A pool cleaning robot has four free-running wheels, each on a fixed sleeve held by one screw. This part closes the hub over that screw and turns with the wheel. Depths are from the hub's outer end face.

- Hub bore: Ø19.6, with a 1 mm lead-in.
- Groove in the bore: Ø20.56 from 4.5 to 6 mm deep, running out to the bore at 7.2 mm.
- The sleeve's flange stands still 8.4 mm deep and must not be touched.
- The end face is Ø25 and lies 5 mm inside the wheel's outer plane; nothing may stand out beyond that plane.
- It is pushed on by hand as the wheel's last piece, and must stay on when the wheel scrapes a wall.
- Chlorinated water and sun.
- 120,000 a year.

The part has to go on with a push and stay on, and the hub already offers a groove. At 120,000 a year a moulded PP cap with its own snap bead needs no other piece, and PP stands pool water. Plain PP turns brittle in the sun, so the cap is moulded in a UV-stabilised grade.

A Ø23 disc covers the bore and rests on the end face. It is 2.3 mm high, well inside the 5 mm allowed. The skirt below is Ø19.56 and 7.4 mm long, which leaves 1 mm to the standing flange.

The bead is Ø20.54, so it must spring in by about 0.5 mm a side to pass the bore. Two slits would split the skirt into halves, but these are too stiff to do this under a hand's push. Tilting a half inward does not narrow it, and from slit to slit its bead still measures 20.0 mm against the bore's 19.6 mm. So the skirt would have to be squeezed like a ring, by nearly 5%, which takes roughly 300 N where a hand gives about 100 N. The skirt therefore has six slits, 4 mm wide at the top and evenly spaced: the fingers between them, about 5 mm wide, bend in with some 5% strain, which PP bears once, and the cap goes on with about 50 N. A cone below the bead leads it in; its upper face is nearly square, so it holds. Two slides in the mould form the bead.

CAD program (build123d, mm):

```python
"""Hub cap, moulded in UV-stabilised PP."""

from build123d import *

DOWN = (0, 0, -1)
HUB_TOP = 32
CAP_BORE = 19.6
CAP_D = 23
BEAD_Z = 27


def facing(at, way):
    """A plane whose first axis is x, or y if it faces along x."""
    return Plane(at, x_dir=(0, 1, 0) if abs(way[0]) > 0.99 else (1, 0, 0), z_dir=way)


def rib(at, way, width, depth, length, draft=0.5, radius=0):
    """A rib, pad or pocket of width x depth at its foot, which narrows along way by the draft."""
    with BuildPart() as block:
        with BuildSketch(facing(at, way)):
            RectangleRounded(width, depth, radius) if radius else Rectangle(width, depth)
        extrude(amount=length, taper=draft)
    return block.part


r = CAP_BORE / 2 - 0.02
with BuildPart() as cap:
    with BuildSketch(Plane.XZ):
        with BuildLine():
            RadiusArc((0, 2.3), (CAP_D / 2 - 0.6, 1.6), 85)
            Polyline((CAP_D / 2 - 0.6, 1.6), (CAP_D / 2, 1), (CAP_D / 2, 0), (r, 0), (r, BEAD_Z - HUB_TOP + 0.65), (r + 0.49, BEAD_Z - HUB_TOP + 0.45), (r + 0.49, BEAD_Z - HUB_TOP - 0.8),
                     (r - 0.3, BEAD_Z - HUB_TOP - 2.4), (r - 1.1, BEAD_Z - HUB_TOP - 2.4), (r - 1.25, 0.2), (0, 0.2), (0, 2.3))
        make_face()
    revolve(axis=Axis.Z)
    with PolarLocations(r, 6):  # the skirt is slit into six fingers, so that its bead springs in under a hand's push
        add(rib((0, 0, -0.5), DOWN, 5, 4, 8, -3), mode=Mode.SUBTRACT)

result = cap.part
```
